Two AAA cells lie side by side in a toy, pointing opposite ways. At one end of their bay a single piece must join them in series. It carries 0.3 A, with peaks of 1 A.

Datum: midway between the cells' axes, on the face of the bay's end wall; y across, z up.
- Cell axes at y = ±5.6. One cell shows its plus nub, 3.7 mm across. At the other a coil spring, 4 mm across, is soldered to your piece and presses with up to 4.5 N.
- The end wall is 1 mm thick and ends below at z = −3.6.
- Behind it is a shelf with its top at z = 0.1. A slot through the shelf, 3.4 mm wide at y = 0, starts 1.1 mm behind the wall's face and ends 1.8 mm behind it. At y = 0 a screw boss rises from the shelf, 3 mm behind the wall's face.
- Between the cells the bay's roof is at z = 1.9. Over the plus nub a ledge starts at z = 3.3.
- The closed door is at z = −5.5.

It goes in from below, by hand. We need 200,000 a year.

The piece must conduct, take solder and survive one sharp fold, so it is stamped from 0.3 mm brass C260 and nickel plated.

Two pads, 6.4 mm wide and 6.2 mm high, stand on the cells' axes. Their tops reach z = 3.1, just under the ledge. The strip that joins them stops at z = 1.5, 0.4 mm below the roof.

One 3 mm tab at the middle holds everything. It runs down the wall's face, round its lower edge and up through the slot, and its last 1.2 mm is folded over the shelf, to end 0.1 mm short of the boss. The piece then hooks round the wall with 0.1 mm to spare, and cannot drop out when the door is open. The spring pushes the pad against the wall, so the tab carries little of the 4.5 N.

The bends have a 0.3 mm inside radius, equal to the strip's thickness, which soft brass takes without cracking. The pads' corners are rounded.

The model, in CadQuery:

```python
"""Bridge contact."""

import math
import cadquery as cq

PLAY = 0.2
DOOR_TOP = -7.3
LEDGE = 1.3
CELL_Y = 5.6
CELL_Z = -6.1
BAY_WALL = 1
BAY_END_Z = -9.7
BAY_RIDGE = -4.2
CONTACT_T = 0.3
CONTACT_W = 6.4
CONTACT_R = 0.3
CONTACT_TAB_W = 3
CONTACT_TOP = -3
CONTACT_FOLD = 1.2
CONTACT_CORNER = 0.8
CELL_YS = CELL_Y, -CELL_Y
CLIP_SPAN, FOLD_Z = BAY_WALL + 0.1, DOOR_TOP + LEDGE - CELL_Z
CONTACT_HIGH, BRIDGE_HIGH = CONTACT_TOP - CELL_Z, BAY_RIDGE - CELL_Z - 2 * PLAY
TAB_END = FOLD_Z - CONTACT_R + math.pi / 2 * (CONTACT_R + CONTACT_T / 2) + CONTACT_FOLD  # before it is folded


def clip(plate, folded):
    """A contact of that plate. Its tab goes round a tongue of the bay, up a slot, and is folded over inside after fitting.
    The plate's back lies on x = 0, the cells' axes on z = 0."""
    low, far, elbow = BAY_END_Z - CELL_Z - CONTACT_R, CLIP_SPAN, FOLD_Z - CONTACT_R
    inner, outer = CONTACT_R, CONTACT_R + CONTACT_T
    bent = (
        cq.Workplane("XZ")
        .moveTo(-CONTACT_T, 0)
        .lineTo(-CONTACT_T, low + inner)
        .tangentArcPoint((outer, -outer))
        .lineTo(far - inner, low - CONTACT_T)
        .tangentArcPoint((outer, outer))
    )
    if folded:
        bent = (
            bent.lineTo(far + CONTACT_T, elbow)
            .tangentArcPoint((inner, inner))
            .line(CONTACT_FOLD, 0)
            .line(0, CONTACT_T)
            .line(-CONTACT_FOLD, 0)
            .tangentArcPoint((-outer, -outer))
        )
    else:
        bent = bent.lineTo(far + CONTACT_T, TAB_END).lineTo(far, TAB_END)
    tab = (
        bent.lineTo(far, low + inner)
        .tangentArcPoint((-inner, -inner))
        .lineTo(inner, low)
        .tangentArcPoint((-inner, inner))
        .lineTo(0, 0)
        .close()
        .extrude(CONTACT_TAB_W / 2, both=True)
    )
    return plate.union(tab)


folded = True

bridge = (
    cq.Workplane("YZ")
    .center(0, (BRIDGE_HIGH - CONTACT_HIGH) / 2)
    .rect(2 * CELL_Y, CONTACT_HIGH + BRIDGE_HIGH)
    .extrude(-CONTACT_T)
)
plate = (
    cq.Workplane("YZ")
    .pushPoints([(y, 0) for y in CELL_YS])
    .rect(CONTACT_W, 2 * CONTACT_HIGH)
    .extrude(-CONTACT_T)
    .edges("|X")
    .fillet(CONTACT_CORNER)
    .union(bridge)
)
contact = clip(plate, folded)

result = contact
```
